A quadcopter's battery must come out at the tail by hand, without tools, together with its carrier. Design the carrier. Datum: craft centre, ground z = 0, tail toward +y.
- Pack: 43 wide, 132 long, 25 high, 370 g, centred at y = 2. It lies on 1 mm of foam, with 3 mm of squeezed foam at each end, and is held by a 20 mm strap.
- Its two main leads leave aft near x = -8; a balance plug, 12.3 x 4.1 x 7.5, stays in the carrier.
- Bay: floor z = 22, 48.4 wide there and opening 0.6° a side upward; a circuit board at z = 58 above; a stop at y = -68.7 at the floor, leaning 0.6° toward the nose as it rises.
- Guide walls reach z = 48 near the tail. Behind them, jambs outside x = ±24.2 offer forward faces at y = 72.7, turned 9°.
- Another strap, 1.2 thick, crosses the bay floor at y = 0.
- A hard landing throws the pack with 36 N, fore, aft or down.
- Yearly need: 2,000.

One moulding does it all, in PC-ABS, which is springy enough for latches. The sides are 1.3 thick and the front wall 1.6. With 0.3 play a side the tray is 47.8 wide, and runners 1.5 high let the other strap pass beneath.

Each latch is a leaf 1.8 thick that stands on the floor at the tail, parted from the side by a slit. The slit ends in a 1 mm round, 8 mm above the floor, so the side runs on under it and takes the pull. The barb starts at z = 50, above the guide walls, and catches by just over 1 mm. Aft load is 18 N a barb on about 8 mm², some 2 MPa. Its ramp lets it click in, and an upright ridge gives fingers a hold, so the pinch that frees the tray also draws it.

A bulkhead backs the rear foam; the tail wall behind it is notched 12 wide for the leads, and the balance plug lies between them. The sides dip for the strap. Everything opens up or down, so the mould needs no slides.

CAD program (CadQuery, mm):

```python
"""Battery tray. The pack is strapped in outside the craft. Pinching the two latches frees the tray, and is the grip that draws it out."""

import math
import cadquery as cq

BELLY_Z = 20
FLOOR_T = 2
DECK_Z = 58
FLOOR_Z = BELLY_Z + FLOOR_T
DRAFT = 1
RIB_DRAFT = 0.6
TAIL_Y, CORNER_R = 85, 3
WING_X = 66
TUB_WALL = 1.8
BAY_HALF = 24.2
JAMB_Y = 72.7  # the faces that the tray's latches catch behind
STRAP_SLOT = (3, 22)
BATTERY = (43, 132, 25)
BATTERY_Y = 2
END_GAP = 3
TRAY_T, TRAY_END_T, TRAY_PLAY, RUNNER_H, TRAY_LEAD_IN = 1.3, 1.6, 0.3, 1.5, 3.5
TRAY_HALF, TRAY_TOP = BAY_HALF - TRAY_PLAY, DECK_Z - 0.5  # takes a pack 1 over its width or length, since the latches turn in at its rear corners, and 3 over its height
TRAY_UNDER = FLOOR_Z + RUNNER_H
TRAY_FLOOR = TRAY_UNDER + TRAY_T
BATTERY_FRONT = BATTERY_Y - BATTERY[1] / 2
BATTERY_END = BATTERY_Y + BATTERY[1] / 2
TRAY_FRONT, TRAY_END = BATTERY_FRONT - END_GAP - TRAY_END_T, TAIL_Y + 1.5
STRAP_Y = 25
STRAP_SLOT_X = 19
LATCH_Y, LATCH_T, LATCH_SLIT, LATCH_TOE = 67.2, 1.8, 2, 9  # each latch is a flat leaf that stands on the tray's floor, turned in by LATCH_TOE degrees
SLIT_TAPER, SLIT_R, SLIT_Z = 1.8, 1, TRAY_FLOOR + 8  # the slit ends round and above the floor, so that the side runs on under it and takes the barb's pull
TRAY_SIDE = [  # y, z of the upper edge: a horn at each end that runs under the deck, a dip for the strap, and the latch
    (TRAY_FRONT - 1, 52), (-64, 52), (-60, TRAY_TOP), (-54, TRAY_TOP), (-40, 37), (8, 37), (STRAP_Y - 11, 27), (STRAP_Y + 11, 27), (54, TRAY_TOP),
    (LATCH_Y - LATCH_SLIT - SLIT_TAPER, TRAY_TOP), (LATCH_Y - LATCH_SLIT, SLIT_Z), (LATCH_Y, SLIT_Z), (LATCH_Y + SLIT_TAPER, TRAY_TOP), (TRAY_END - SLIT_TAPER, TRAY_TOP), (TRAY_END, TRAY_FLOOR)]
RIDGE_Y, RIDGE_H, RIDGE_Z = (82.5, 83.7, 84.7), 1.3, 42  # the ridge that the fingers pull by
BARB_X = 25.7
BARB_Z = 50
BARB_LAND = 0.4
BULKHEAD_HALF, BULKHEAD_TOP, CAP_HALF, CAP_BOW, CAP_TOP = 18.5, 40, 16.5, 2.5, DECK_Z - 1.5
CAP_NOTCH_W = 12.2  # at its top: the battery's leads drop in here
XT60_X = -8


def drafted(outline, z0, z1, draft=DRAFT):
    """The outline at z0, drawn to z1; it narrows on the way, or widens with sharp corners if the draft is negative."""
    start = outline.moved(cq.Location((0, 0, z0)))
    if draft < 0:
        wider = outline.offset2D(abs(z1 - z0) * math.tan(math.radians(-draft)), "intersection")[0]
        return cq.Workplane(obj=cq.Solid.makeLoft([start, wider.moved(cq.Location((0, 0, z1)))], True))
    return cq.Workplane("XY").newObject([start]).toPending().extrude(z1 - z0, taper=draft)


def oblong(x0, x1, y0, y1, radius=0):
    outline = cq.Workplane("XY").moveTo((x0 + x1) / 2, (y0 + y1) / 2).rect(abs(x1 - x0), abs(y1 - y0)).val()
    return outline.fillet2D(radius, outline.Vertices()) if radius else outline


def lengthwise(points, half=WING_X):
    """The outline of (y, z) points, drawn out to both sides of x = 0."""
    return cq.Workplane("YZ").polyline(points).close().extrude(half, both=True)


def both_sides(points):
    """The plan whose +x side runs through the points, from nose to tail."""
    return cq.Workplane("XY").polyline([*points, *[(-x, y) for x, y in points[::-1]]]).close().val()


def strap_slot(x, y):
    """x is the edge that the strap bears on."""
    return oblong(x, x + math.copysign(STRAP_SLOT[0], x), y - STRAP_SLOT[1] / 2, y + STRAP_SLOT[1] / 2, 1)


def under_tray_edge(margin=1):
    """All that lies under the upper edge of the tray's sides, and so far ahead, below and to each side."""
    (front, high), (back, _) = TRAY_SIDE[0], TRAY_SIDE[-1]
    under = lengthwise([(front - margin, FLOOR_Z - margin), (front - margin, high), *TRAY_SIDE, (back, FLOOR_Z - margin)], BARB_X + margin)
    return under.edges("|X").filter(lambda e: abs(e.Center().z - SLIT_Z) < 0.1).fillet(SLIT_R)


def on_latch(y, out=0):
    """The point of the plan at y that lies so far outside the left latch."""
    return TRAY_HALF + out - (y - LATCH_Y) * math.tan(math.radians(LATCH_TOE)), y


def tray_prow(y, z):
    """What a chamfer takes off the lower front edge at y, z."""
    return lengthwise([(y - 2, z + TRAY_LEAD_IN + 2), (y - 2, z - 2), (y + TRAY_LEAD_IN + 2, z - 2)])


def tray_form():
    """The tray as a solid, on its runners, with a barb on each latch."""
    c, runner = TRAY_LEAD_IN, TRAY_HALF - TRAY_T
    catch, toe = JAMB_Y - TRAY_PLAY, math.tan(math.radians(LATCH_TOE))
    # the barbs catch by a face through (BAY_HALF, catch) which is square to the latches
    barbs = both_sides([on_latch(LATCH_Y + SLIT_TAPER), (BARB_X, catch - BARB_LAND), *[(x, catch + (x - BAY_HALF) * toe) for x in (BARB_X, CAP_HALF)]])
    ridges = both_sides([on_latch(y, out) for y, out in zip(RIDGE_Y, (0, RIDGE_H, RIDGE_H))])
    return (
        drafted(both_sides([(TRAY_HALF - c, TRAY_FRONT), (TRAY_HALF, TRAY_FRONT + c), on_latch(LATCH_Y), on_latch(TRAY_END + 1)]), FLOOR_Z, TRAY_TOP, -RIB_DRAFT)
        .union(drafted(barbs, TRAY_TOP, BARB_Z, RIB_DRAFT))
        .union(drafted(ridges, TRAY_TOP, RIDGE_Z, RIB_DRAFT))
        .intersect(under_tray_edge())
        .cut(tray_prow(TRAY_FRONT + 0.7, FLOOR_Z))
        .cut(drafted(oblong(-runner, runner, 2 * TRAY_FRONT, LATCH_Y - LATCH_SLIT), FLOOR_Z, TRAY_UNDER))  # the straps pass between the runners
    )


def tray_cap():
    """The bulkhead behind the pack, and the tail wall, notched for the leads. The balance plug lies between them."""
    wall, shoulder = BATTERY_END + END_GAP, TAIL_Y - 0.5 - CAP_BOW
    outline = (
        cq.Workplane("XY")
        .moveTo(-CAP_HALF, shoulder)
        .lineTo(-CAP_HALF, wall + 0.5)
        .lineTo(CAP_HALF, wall + 0.5)
        .lineTo(CAP_HALF, shoulder)
        .threePointArc((0, shoulder + CAP_BOW), (-CAP_HALF, shoulder))
        .close()
    )
    outside = outline.val().fillet2D(CORNER_R, outline.vertices(">Y").vals())
    inside = outside.offset2D(-TUB_WALL)[0]
    notch_top, notch_z = CAP_NOTCH_W / 2, BULKHEAD_TOP + 0.2
    notch_h = TRAY_TOP - BULKHEAD_TOP
    notch_foot = notch_top - notch_h * math.tan(math.radians(DRAFT))
    notch = (
        cq.Workplane("XZ", origin=(XT60_X, TAIL_Y, notch_z))
        .polyline([(-notch_foot, 0), (notch_foot, 0), (notch_top, notch_h), (-notch_top, notch_h)])
        .close()
        .extrude(TAIL_Y - wall - 4)
    )
    return (
        drafted(outside, TRAY_FLOOR, CAP_TOP, RIB_DRAFT)
        .cut(drafted(inside, TRAY_FLOOR, CAP_TOP, -RIB_DRAFT))
        .union(drafted(oblong(-BULKHEAD_HALF, BULKHEAD_HALF, wall, wall + TUB_WALL), TRAY_FLOOR, BULKHEAD_TOP, RIB_DRAFT))
        .cut(lengthwise([(wall - 1, BULKHEAD_TOP), (wall + 3, BULKHEAD_TOP), (wall + 5, TRAY_TOP), (wall - 1, TRAY_TOP)]))
        .cut(notch)
    )


def tray_room():
    """What is hollow in the tray, with the strap's slots."""
    half, front, c = TRAY_HALF - TRAY_T, TRAY_FRONT + TRAY_END_T, TRAY_LEAD_IN - 0.8
    latch = [on_latch(y, -LATCH_T) for y in (LATCH_Y - 0.5, TRAY_END + 2)]
    room = drafted(both_sides([(half - c, front), (half, front + c), (half, LATCH_Y - LATCH_SLIT + 0.5), *latch]), TRAY_FLOOR, TRAY_TOP, -RIB_DRAFT)
    room = room.cut(tray_prow(front - 1.5, TRAY_FLOOR))
    for side in (1, -1):
        room = room.union(drafted(strap_slot(side * STRAP_SLOT_X, STRAP_Y), TRAY_UNDER, TRAY_FLOOR, -DRAFT))
    return room


result = tray_form().cut(tray_room()).union(tray_cap())
```
